Design the floor of a diffusion pump's boiler, which holds 7 litres of silicone oil at about 240 °C under vacuum and passes on the heat of a 12 kW platen, 440 mm across, pressed flat against its underside. A barrel 524 outside and 516 inside stands on its rim, the 30 mm foot of the central jet rod goes through its middle and takes the platen's bolt, and a closing ring of 524.1 bore surrounds it, with two water unions centred 10 below the floor's top. Before a service, water at 3 bar must run round the floor to chill the oil; the atmosphere pushes up from below all the time, and we build 12 pumps a year.

The floor is a pressure plate, a hot plate and, now and then, a cooler. I make it a disc of stainless 304, 524 across and 20 thick, plasma-cut from plate and turned. The underside is turned flat because the platen heats only where it touches.

For the cooling water I turn a groove 10 high and 10 deep into the rim, level with the unions. The surrounding ring closes it, so no passage has to be drilled. The groove's floor lies at radius 252, outside the platen's 220, and the heated face stays whole.

The atmosphere bends the plate by about 1.24 × 0.1 × 258²/20² = 21 MPa at the middle. The weakest place is the 5 mm lip above the groove, where the barrel stands. It takes 13 N per mm of rim at a lever of 8, which makes 25 MPa. Both are low for 304 at this temperature.

The central hole of 30.1 locates the jet rod, which is welded in.

CAD program (CadQuery, mm):

```python
"""Boiler floor."""

import cadquery as cq

FIT = 0.05  # fit-up gap of a welded seam
PUMP_D = 524

# water round the floor's rim chills the oil before a service
QUICK_COOL_WAY = (
    cq.Workplane("XY", origin=(0, 0, -15))
    .circle(PUMP_D / 2 + 1)
    .circle(PUMP_D / 2 - 10)
    .extrude(10)
)

piece = (
    cq.Workplane("XY", origin=(0, 0, -20))
    .circle(PUMP_D / 2)
    .circle((30 + 2 * FIT) / 2)
    .extrude(20)
    .cut(QUICK_COOL_WAY)
)

result = piece
```
